Behind the front frame of an acid valve cabinet, this part holds the door's gasket and stops the door.

Positions are from the door's centre and its outer face.

- Front frame: 10 mm polypropylene with a 659 × 476 mm opening; this part lies on its rear.
- Door: 656 × 473 × 9.53 mm, corner radius 20 mm, outer face flush with the frame. The cabinet's 120 Pa suction pulls it inward.
- Gasket: endless lip profile, 7 mm wide and 7 mm high when free, to be pressed by 25 to 40%, resisting with about 15 N in all. Its barbed foot, 2.5 mm long, suits a 2 mm kerf centred 4 mm from its inner edge.
- Two latch cams bear 20 mm behind the door's face, reaching 343.5 mm left.
- Four M5 hinge screws pass through, 345.5 mm right, 147.5 and 175.5 mm above and below.
- A valve panel 610 mm wide must pass.
- Room: 365 mm to each side, 261 mm up, 267 mm down.
- Acid vapour. 40 a year.

Suction pulls the door in with 120 Pa × 0.656 × 0.473 m = 37 N, more than the gasket's 15 N. A seal alone would be squeezed further than intended, so the jamb needs a hard stop beside it.

The opening is 636 × 453 mm, which passes the 610 mm panel and leaves a 10 mm lap behind the door's edge. The inner 8 mm of that lap is a rebate for the gasket; the outer 2 mm is the land that stops the door. With the rebate 4.5 mm deep, the gasket stands 4.97 mm high behind a flush door, pressed by 29%, and 4.5 mm high with the door on its land, pressed by 36%.

A kerf 2 mm wide and 3 mm deep in the rebate grips the foot and leaves 2.5 mm of sheet under it.

I rout it from 10 mm polypropylene, which puts its rear face where the cams bear and welds to the frame. The 712 × 510 mm outline overlaps the frame by 26.5 mm at the sides, room for the hinge screws.

The model, in CadQuery:

```python
"""Jamb. The origin is level with the door's centre, on the jamb's rear face, 20 mm behind the door's outer face; z points out of the cabinet, y up."""

import cadquery as cq

CLEARANCE = {3: 3.4, 4: 4.5, 5: 5.5, 6: 6.6}  # ISO 273 holes, by the screw's thread
WALL = 10
DOOR_W = 656
DOOR_H = 473
DOOR_R = 20
DOOR_Z = 344
DOOR_LAP = 10
OPENING_W, OPENING_H, OPENING_R = DOOR_W - 2 * DOOR_LAP, DOOR_H - 2 * DOOR_LAP, DOOR_R - DOOR_LAP
JAMB_W, JAMB_H, JAMB_REBATE, JAMB_REBATE_W = 712, 510, 4.5, 8  # beside the gasket's rebate the jamb stops the door under suction
KERF_AT, KERF_W, KERF_DEPTH = 4, 2, 3  # from the opening's edge; holds the gasket's foot
HINGE_X, HINGE_SPAN = 328.5, 323
HINGE_ZS = [DOOR_Z + HINGE_SPAN / 2, DOOR_Z - HINGE_SPAN / 2]
HINGE_HOLE_X = 17
HINGE_HOLE_SPAN = 28
HINGE_SCREW_ZS = [z + s * HINGE_HOLE_SPAN / 2 for z in HINGE_ZS for s in (1, -1)]


def door_opening(grown, top, depth):
    """The opening in the jamb, so much larger all round."""
    return (
        cq.Workplane("XY", origin=(0, 0, top))
        .rect(OPENING_W + 2 * grown, OPENING_H + 2 * grown)
        .extrude(-depth)
        .edges("|Z")
        .fillet(OPENING_R + grown)
    )


# the gasket's rebate and kerf
rebate = door_opening(JAMB_REBATE_W, WALL, JAMB_REBATE)
kerf = door_opening(KERF_AT + KERF_W / 2, WALL - JAMB_REBATE, KERF_DEPTH).cut(
    door_opening(KERF_AT - KERF_W / 2, WALL - JAMB_REBATE, KERF_DEPTH)
)

jamb = (
    cq.Workplane("XY")
    .rect(JAMB_W, JAMB_H)
    .extrude(WALL)
    .edges("|Z")
    .fillet(OPENING_R)
    .cut(door_opening(0, WALL, WALL))
    .cut(rebate)
    .cut(kerf)
    .faces(">Z")
    .workplane(origin=(0, 0, WALL))
    .pushPoints([(HINGE_X + HINGE_HOLE_X, z - DOOR_Z) for z in HINGE_SCREW_ZS])
    .hole(CLEARANCE[5])
)

result = jamb
```
